- Steadies the foot of a tray column on a robot's deck plate. There are two columns, and one has cables entering it low down.
- Datum: deck plate's top, at the middle of the column's flat face; y away from the face.
- Column: M5 threads at x = ±28, 15 mm up.
- Deck plate: M5 threads at (±28, 31).
- Cables enter through a grommet with a 21 mm lip, centred 11 mm up on the face, and arrive low along y.
- Room: a rubber seal rings the column 22 mm up.
- The column's own end screws take the tipping moment. This part sees about 100 N of lift at each column screw.
- Under a cover, dry.
- 1,600 a year.

Four screws, two in each of two faces at right angles, call for an angle, and the cables call for a gap in its middle. I cut a window 24 mm wide through the upright leg and 12 mm into the foot. The grommet's 21 mm lip passes with 1.5 mm on each side, and the leg becomes two ears, one for each column screw. Both are bent in one stroke, so they stay in line. The column without cables takes the same part.

At 3 mm thick, 100 N on an ear, about 25 mm from the edge of the plate screw's head, puts 2.5 N m into half the foot, which is 40 mm wide there, or 42 MPa. At 2 mm it would be 94 MPa.

The ears are 21 mm high, which covers the screw heads and stays under the seal. The part is 80 mm wide and 45 mm long, laser cut from S235 with 5.5 mm clearance holes, tumbled and zinc plated.

CAD program (build123d, mm):

```python
"""Column foot."""

import math
from build123d import *

CLEAR = {2: 2.4, 3: 3.4, 4: 4.5, 5: 5.5, 6: 6.6}
PLATE_T = 5  # bottom and deck plates
STOUT_T = 4  # middle plate and heavy brackets
SHEET_T = 3  # brackets and trays
CASTOR_H = 100
LOWER_POST_L, UPPER_POST_L = 56, 88
HAT_TOP = CASTOR_H + STOUT_T  # of the castor brackets, on which the lower posts stand
MIDDLE_Z = HAT_TOP + LOWER_POST_L
MIDDLE_TOP = MIDDLE_Z + STOUT_T
DECK_PLATE_Z = MIDDLE_TOP + UPPER_POST_L
DECK_PLATE_TOP = DECK_PLATE_Z + PLATE_T
COLUMN_X = 211
RIB_Y = 28
HARNESS_HOLE = 16
FOOT_W, FOOT_L, FOOT_H, FOOT_SCREW_Z, FOOT_SCREW_X = 80, 45, 21, 272, 180
SIDES = (1, -1)


def tan(degrees):
    return math.tan(math.radians(degrees))


def facing(origin, way):
    """A plane at origin that looks along way, with its x axis level."""
    way = Vector(way)
    return Plane(origin, x_dir=(1, 0, 0) if abs(way.Z) > 0.999 else Vector(0, 0, 1).cross(way), z_dir=way)


def bent(points, thickness, radius):
    """The section of bent sheet whose mid-plane runs through points."""
    points = [Vector(p) for p in points]
    ways = [(b - a).normalized() for a, b in zip(points, points[1:])]
    edges, ends = [], []
    for side in SIDES:
        aside = Vector(0, 0, side * thickness / 2).cross
        start = at = points[0] + aside(ways[0])
        for corner, a, b in zip(points[1:], ways, ways[1:]):
            setback = (radius + thickness / 2) * tan(a.get_angle(b) / 2)
            enters, leaves = corner - a * setback + aside(a), corner + b * setback + aside(b)
            edges += [Edge.make_line(at, enters), Edge.make_tangent_arc(enters, a, leaves)]
            at = leaves
        ends.append((start, points[-1] + aside(ways[-1])))
        edges.append(Edge.make_line(at, ends[-1][1]))
    return Face(Wire(edges + [Edge.make_line(a, b) for a, b in zip(*ends)]))


def angle(foot, height, thickness=SHEET_T):
    """The section of an angle: heel at the origin, foot along +x."""
    mid = thickness / 2
    return bent([(foot, mid), (mid, mid), (mid, height)], thickness, thickness)


with BuildPart() as foot:
    extrude(Plane.YZ * angle(FOOT_L, FOOT_H), amount=FOOT_W / 2, both=True)
    with Locations(*[(side * RIB_Y, COLUMN_X - FOOT_SCREW_X) for side in SIDES]):
        Hole(CLEAR[5] / 2)
    with Locations(*[facing((side * RIB_Y, 0, FOOT_SCREW_Z - DECK_PLATE_TOP), (0, -1, 0)) for side in SIDES]):
        Hole(CLEAR[5] / 2, SHEET_T)
    with BuildSketch():  # way for the harness
        RectangleRounded(HARNESS_HOLE + 8, 24, 3)
    extrude(amount=FOOT_H, mode=Mode.SUBTRACT)

result = foot.part
```
